Body of a servo motor with its drive on one side. Datum: x rearward from the flange face, z from shaft axis to drive; mm.
- Machine: 140 square, spigot 130j6×3.5, four 11 holes on 165 circle.
- Seal 52×7 from x=2; bearing 72×17 from x=13, held both ways, no creep when warm.
- Steel stator 124.18×90 from x=60, gripped to 130 °C; 5 key pin at x=124.
- Shield at x=204: register 124.9×6, M5 at (±54.8, ±38.8), dowel 4 at (33, -60).
- Drive plane z=73.5: case M5 at x=87.5 and 189, y=±32.5; board M3 at (103.5, ±29), (172, 29), (156, -29); earth M3 at (88.2, -9).
- Case seals on that plane round the boards: rim 4.2 wide, 77 across outside, from x=94 rearward onto the shield, inside the screws at x=189.
- Hot module 24×46 on z=69, x=141; M3 at y=±20; live leads along its long edges.
- Capacitor tub 23.2×47.8 at x=186; grommet 10 at (167, -27.5).
- Belt pull 1,000 N at x=-29; 2,500 yearly.

The body must conduct heat and hold bearing, stator and flange in line, so it is one A356 casting. A gravity die suits its thick walls and the volume. Flats and cored bore have 1 degree of draft, and most machined faces carry at least 1.5 mm of stock.

The stator seat is bored to 124, which leaves 0.18 mm of interference. Aluminium outgrows steel there by about 0.0012 mm per kelvin, so even a bore 0.04 oversize grips to about 139 °C. A 1 mm step at x=60 stops the stator.

The bearing sits in a boss of 41 mm radius, between a shoulder and a circlip groove. An O-ring groove 1.56 deep in the seat lets a 2 mm cord stand proud and keep the outer ring from creeping.

The module's seat is 20 mm wide, narrower than the module, so that the live leads stay clear of earthed metal. Pad, seats and register are machined; holes are drilled in a jig.

The part in CadQuery (millimetres):

```python
"""Housing."""

import math
import cadquery as cq

FLANGE, FLANGE_T, FLANGE_R = 140, 14, 12
BOLT_CIRCLE, BOLT_HOLE = 165, 11
SPIGOT_D, SPIGOT_H = 130, 3.5
RING_GROOVE_R, RING_GROOVE_W, RING_GROOVE_X = 58.5, 4.5, -0.5
RECESS_R, HUB_R, HUB_X = 51, 30, 1  # the hub lies behind the shaft's shoulder, so a pulley seats on the shaft alone
HUB_NOTCH_R, HUB_NOTCH_ANGLE = 1.6, 9
RIBS, RIB_W, RIB_X = 8, 3, 3
SHALLOW_X, DEEP_X = 5, 8
FACE_HOLES, FACE_HOLE_R, FACE_HOLE_D, FACE_HOLE_DEPTH = 4, 36, 4.2, 4
HOUSING_L, STOCK = 204, 1.5
FLAT_DRAFT, CORNER_DRAFT, CORE_DRAFT = 1, 0.6, 1
CORNER = [(72, 29), (64, 29), (63.6, 35), (62.3, 35.6), (62, 45.6), (49.5, 51.5), (43.5, 61.3), (41.2, 61.8), (40.8, 82)]
CORNER_BLENDS = {1: 1.5, 4: 3, 5: 4, 6: 3, 7: 1}  # radius at each of these points
PAD_X, PAD_Z = 68, 73.5
POCKET_Z = 67
SEAT_Z, SEAT_W = 69, 20  # narrower than the power module, whose leads so keep 4.4 from earth
LEAD_HOLE, LEAD_HOLE_D = (167, -27.5), 10
FRONT_WALL_X, BOSS_R, BOSS_X = 14, 41, 35
CORE_R = 60.5
REGISTER_D = 125
REGISTER_L = 6
TIE_Y, TIE_Z = 54.8, 38.8
TIE_SPOTS = [(y * TIE_Y, z * TIE_Z) for y in (1, -1) for z in (1, -1)]
FRONT_BEARING, FRONT_BEARING_X = (35, 72, 17), 13
SEAL = (35, 52, 7)
SEAL_X = 2
PRESS_FIT = 0.02  # comes off the bores of the front bearing (M7) and of the pins
BORE_CLIP_GROOVE, BORE_CLIP_T = 75, 2.5  # DIN 472
RING_SEAT_W = 2.7
RING_SEAT_DEPTH = 1.56
CREEP_RING_X = FRONT_BEARING_X + FRONT_BEARING[2] / 2  # it keeps the outer ring from creeping in the warm housing
BORE_CLIP_X = FRONT_BEARING_X + FRONT_BEARING[2]
STATOR_D = 124
STACK_X = 60
STACK_L = 90
STATOR_PIN = (5, 8)
STATOR_PIN_X = 124
STACK_END = STACK_X + STACK_L
SHIELD_END = 244
DOWEL, DOWEL_SPOT, DOWEL_IN = (4, 12), (33, -60), 7  # keeps the two halves of the drive pad level
CASE_END = SHIELD_END
CASE_W = 77
RIM_W = 4.2
NOTCH_X = 94
SCREW_FRONT_X, SCREW_REAR_X, SCREW_Y, SCREW_BOSS_R = 87.5, 189, 32.5, 7
CASE_SCREWS = [(x, y * SCREW_Y) for x in (SCREW_FRONT_X, SCREW_REAR_X) for y in (1, -1)]
BOND_XS = (88.2, 90.2)
BOND_Y = -9
ROOM_X, ROOM_END, ROOM_W = NOTCH_X + RIM_W, CASE_END - RIM_W, CASE_W - 2 * RIM_W
SPACERS = [(103.5, 29), (103.5, -29), (172, 29), (156, -29)]
MODULE_X = 141
MODULE_L = 46
MODULE_SCREW_Y = 20
CAPACITOR_X = 186
TUB_L = 23.2
TUB_W = 47.8
TUB_PLAY = 0.4


def slope(degrees):
    return math.tan(math.radians(degrees))


def across(x):
    """The plane square to the shaft at x: its own x is Y, its own y is Z."""
    return cq.Workplane("YZ", origin=(x, 0, 0))


def level(z, x=0):
    return cq.Workplane("XY", origin=(x, 0, z))


def all_corners(corner):
    """A whole outline from its quarter between +Y and +Z."""
    half = corner + [(-y, z) for y, z in reversed(corner)]
    return half + [(-y, -z) for y, z in half]


def rounded(length, width, radius):
    return cq.Sketch().rect(length, width).vertices().fillet(radius).reset()


def drafted(face, workplane, length, draft):
    """A face drawn out from the workplane, its walls leaning in by the draft."""
    outline = face.outerWire()
    end = outline.offset2D(-abs(length) * slope(draft), "intersection")[0].moved(cq.Location((0, 0, length)))
    return cq.Workplane(obj=cq.Solid.makeLoft([outline, end], True).moved(workplane.plane.location))


def turned(points, at=(0, 0, 0), along=(1, 0, 0)):
    """A solid of revolution through points (along, radius)."""
    return cq.Workplane(cq.Plane(at, along, (0, 1, 0))).polyline(points).close().revolve(360, (0, 0, 0), (1, 0, 0))


def drilled(at, along, d, depth, tap=0, tap_depth=0):
    """What a drill of 118 degrees takes, with its thread at the major diameter."""
    thread = [(-1, tap / 2), (tap_depth, tap / 2), (tap_depth, d / 2)] if tap else [(-1, d / 2)]
    return turned([(-1, 0), *thread, (depth, d / 2), (depth + 0.3 * d, 0)], at, along)


def reamed(at, along, d, depth):
    return turned([(-depth, 0), (-depth, d / 2), (depth, d / 2), (depth, 0)], at, along)


def room_outline(grow=0.0):
    """The sealed room under the drive case, which passes inside the two rear screws."""
    return (
        cq.Sketch()
        .push([((ROOM_X + ROOM_END) / 2, 0)])
        .rect(ROOM_END - ROOM_X + 2 * grow, ROOM_W + 2 * grow)
        .reset()
        .push([(SCREW_REAR_X, y * (SCREW_Y + 5)) for y in (1, -1)])
        .slot(10, 2 * (SCREW_BOSS_R - grow), angle=90, mode="s")
        .reset()
        .vertices("<Y or >Y")
        .fillet(1.6 + grow)
        .reset()
    )


def pad_pocket(bosses):
    """The cored pocket under the power board, less the bosses that carry it."""
    boss = cq.Solid.makeCone(4.4, 3.2, 12)
    pocket = level(POCKET_Z).placeSketch(room_outline(-0.6)).extrude(12, taper=-3)
    return pocket.cut(level(POCKET_Z).pushPoints(bosses).eachpoint(lambda loc: boss.moved(loc), True))


def housing_casting():
    """Gravity die casting: flange and body in one, with stock on all that is machined."""
    end = HOUSING_L + STOCK
    flats = drafted(cq.Sketch().rect(FLANGE, FLANGE).faces().val(), across(0), end, FLAT_DRAFT).union(
        cq.Workplane("XZ")
        .polyline([(PAD_X - 0.5, 64), (end, 64), (end, PAD_Z + STOCK), (PAD_X, PAD_Z + STOCK)])
        .close()
        .extrude(CORNER[-1][0] + 4, both=True)
    )

    section = cq.Face.makeFromWires(cq.Wire.makePolygon([cq.Vector(y, z, 0) for y, z in all_corners(CORNER)], close=True))
    for k, radius in CORNER_BLENDS.items():
        section = section.fillet2D(radius, [v for v in section.Vertices() if math.dist((abs(v.X), abs(v.Y)), CORNER[k]) < 0.01])
    body = drafted(section, across(FLANGE_T), end - FLANGE_T, CORNER_DRAFT).intersect(flats)

    flange = rounded(FLANGE, FLANGE, FLANGE_R).faces().val()
    nose = -SPIGOT_H - STOCK
    housing = (
        drafted(flange, across(0), FLANGE_T, FLAT_DRAFT)
        .union(drafted(flange, across(0), -STOCK, 3))
        .union(body)
        .union(turned([(0, 0), (0, SPIGOT_D / 2 + STOCK + 0.3), (nose, SPIGOT_D / 2 + STOCK), (nose, 0)]))
    )

    # Ring groove, and the ribbed recess round the notched hub
    outer, inner = RING_GROOVE_R + RING_GROOVE_W / 2, RING_GROOVE_R - RING_GROOVE_W / 2
    housing = housing.cut(turned([(nose, outer + 0.3), (RING_GROOVE_X, outer - 0.4), (RING_GROOVE_X, inner + 0.4), (nose, inner - 0.3)]))
    housing = housing.cut(turned([(nose, RECESS_R + 0.2), (RIB_X, RECESS_R - 0.4), (RIB_X, HUB_R), (HUB_X - STOCK, HUB_R - 0.3), (HUB_X - STOCK, 0), (nose, 0)]))
    notch_l = RIB_X - HUB_X + STOCK + 1
    notch = cq.Solid.makeCone(HUB_NOTCH_R + 0.3, HUB_NOTCH_R, notch_l, cq.Vector(0, 0, -notch_l))
    for side in (1, -1):
        housing = housing.cut(
            across(RIB_X)
            .polarArray(HUB_R + 0.4, side * HUB_NOTCH_ANGLE, 360, FACE_HOLES)
            .eachpoint(lambda loc: notch.moved(loc), True)
        )
    cells = (
        cq.Sketch()
        .circle(RECESS_R - 0.8)
        .circle(HUB_R + 0.4, mode="s")
        .parray(RECESS_R / 2, 0, 360, RIBS)
        .rect(RECESS_R + 2, RIB_W, mode="s")
        .reset()
        .vertices()
        .fillet(2)
        .reset()
    )
    half_pitch = cq.Location((0, 0, 0), (0, 0, 1), 180 / RIBS)
    for cell in [face.moved(half_pitch) for face in cells.faces().vals()]:
        diagonal = min(abs(cell.Center().x), abs(cell.Center().y)) > 5
        housing = housing.cut(drafted(cell, across(RIB_X), (DEEP_X if diagonal else SHALLOW_X) - RIB_X, 5))

    # Cored bore, with the bearing boss standing in it
    root, tip, seat = CORE_R - (end - FRONT_WALL_X) * slope(CORE_DRAFT), BOSS_X + STOCK, FRONT_BEARING[1] / 2 - STOCK
    housing = housing.cut(
        turned([(end, 0), (end, CORE_R), (FRONT_WALL_X + 3, root), (FRONT_WALL_X, root - 3), (FRONT_WALL_X, BOSS_R + 4.5), (FRONT_WALL_X + 3, BOSS_R + 1.5), (tip, BOSS_R), (tip, seat),
                (FRONT_BEARING_X + STOCK, seat - 1), (FRONT_BEARING_X + STOCK, 22.5), (0, 22), (nose, 22.3), (nose, 0)])
    )

    # Pocket and module seat of the drive pad, and the opening for the capacitor's tub
    housing = housing.cut(pad_pocket(SPACERS))
    housing = housing.union(
        level(POCKET_Z, MODULE_X)
        .placeSketch(rounded(SEAT_W + 2 * (SEAT_Z - POCKET_Z) * slope(10), MODULE_L + 3, 3))
        .extrude(SEAT_Z + 1 - POCKET_Z, taper=10)
    )
    tub = rounded(TUB_L + 2 * TUB_PLAY, TUB_W + 2 * TUB_PLAY, 2.5).faces().val()
    return housing.cut(drafted(tub, level(POCKET_Z, CAPACITOR_X), -15, 1.2))


HOUSING_BORE = [(HOUSING_L, REGISTER_D / 2 + 0.6), (HOUSING_L - 1.5, REGISTER_D / 2), (HOUSING_L - REGISTER_L - 1, REGISTER_D / 2), (HOUSING_L - REGISTER_L - 2, STATOR_D / 2 + 0.2),
                (STACK_END + 2, STATOR_D / 2 + 0.2), (STACK_END + 1, STATOR_D / 2), (STACK_X, STATOR_D / 2), (STACK_X, STATOR_D / 2 - 1), (41, STATOR_D / 2 - 1), (37, 57)]
BEARING_SEAT_R, CREEP_GROOVE_R = (FRONT_BEARING[1] - PRESS_FIT) / 2, FRONT_BEARING[1] / 2 + RING_SEAT_DEPTH
BEARING_BORE = [(BOSS_X, BEARING_SEAT_R + 0.5), (BOSS_X - 1, BEARING_SEAT_R), (FRONT_BEARING_X, BEARING_SEAT_R), (FRONT_BEARING_X, 31.5), (FRONT_BEARING_X - 1.5, 31.5),
                (FRONT_BEARING_X - 1.5, 24), (SEAL_X + SEAL[2], 24)]
SEAL_BORE = [(HUB_X, SEAL[1] / 2 + 0.5), (HUB_X + 1.2, SEAL[1] / 2), (SEAL_X + SEAL[2], SEAL[1] / 2), (SEAL_X + SEAL[2], 23)]
FLANGE_FACE = [(-SPIGOT_H, RECESS_R - 1), (-SPIGOT_H, SPIGOT_D / 2 - 0.5), (-SPIGOT_H + 0.5, SPIGOT_D / 2), (0, SPIGOT_D / 2), (0, 97)]
BOLT = BOLT_CIRCLE / 2 * math.sqrt(0.5)
HOUSING_HOLES = {
    "flange": [((0, y * BOLT, z * BOLT), (1, 0, 0), BOLT_HOLE, FLANGE_T + 1) for y in (1, -1) for z in (1, -1)],
    "face": [((SHALLOW_X, y * FACE_HOLE_R, z * FACE_HOLE_R), (1, 0, 0), FACE_HOLE_D, FACE_HOLE_DEPTH) for y, z in ((1, 0), (0, 1), (-1, 0), (0, -1))],
    "shield": [((HOUSING_L, y, z), (-1, 0, 0), 4.2, 16, 5, 13.5) for y, z in TIE_SPOTS],
    "case": [((x, y, PAD_Z), (0, 0, -1), 4.2, 12, 5, 9.5) for x, y in CASE_SCREWS],
    "spacers": [((x, y, PAD_Z), (0, 0, -1), 2.5, 8, 3, 6.5) for x, y in SPACERS],
    "earth wire": [((BOND_XS[0], BOND_Y, PAD_Z), (0, 0, -1), 2.5, 5.8, 3, 5)],
    "module": [((MODULE_X, y * MODULE_SCREW_Y, SEAT_Z), (0, 0, -1), 2.5, 6.5, 3, 5.4) for y in (1, -1)],
    "leads": [((*LEAD_HOLE, POCKET_Z), (0, 0, -1), LEAD_HOLE_D, 15)],
}
HOUSING_PIN_HOLES = [((STATOR_PIN_X, 0, POCKET_Z), (0, 0, -1), STATOR_PIN[0] - PRESS_FIT, 7), ((HOUSING_L, *DOWEL_SPOT), (-1, 0, 0), DOWEL[0] - PRESS_FIT, DOWEL_IN + 0.5)]

housing = housing_casting()
# Turned from the front: flange face, spigot, hub and seal bore
housing = housing.cut(turned([(-8, 0), (HUB_X, 0), (HUB_X, HUB_R + 2), (-SPIGOT_H, HUB_R + 2), *FLANGE_FACE, (-8, 97)]))
housing = housing.cut(turned([(HUB_X, 0), *SEAL_BORE, (SEAL_BORE[-1][0], 0)]))
# Turned from the rear: end face, register, stator seat, bearing seat, and the grooves of circlip and O-ring
housing = housing.cut(turned([(HOUSING_L + 3, 0), (HOUSING_L + 3, 97), (HOUSING_L, 97), *HOUSING_BORE, (BOSS_X, 50), *BEARING_BORE, (BEARING_BORE[-1][0], 0)]))
housing = housing.cut(across(BORE_CLIP_X).circle(BORE_CLIP_GROOVE / 2).extrude(BORE_CLIP_T + 0.15))
housing = housing.cut(across(CREEP_RING_X - RING_SEAT_W / 2).circle(CREEP_GROOVE_R).extrude(RING_SEAT_W))
# Milled: drive pad and module seat
housing = housing.cut(level(PAD_Z, HOUSING_L / 2).rect(HOUSING_L + 20, FLANGE + 20).extrude(10))
housing = housing.cut(level(SEAT_Z, MODULE_X).rect(SEAT_W + 2, MODULE_L + 4).extrude(3))
for holes in HOUSING_HOLES.values():
    for hole in holes:
        housing = housing.cut(drilled(*hole))
for hole in HOUSING_PIN_HOLES:
    housing = housing.cut(reamed(*hole))

result = housing
```
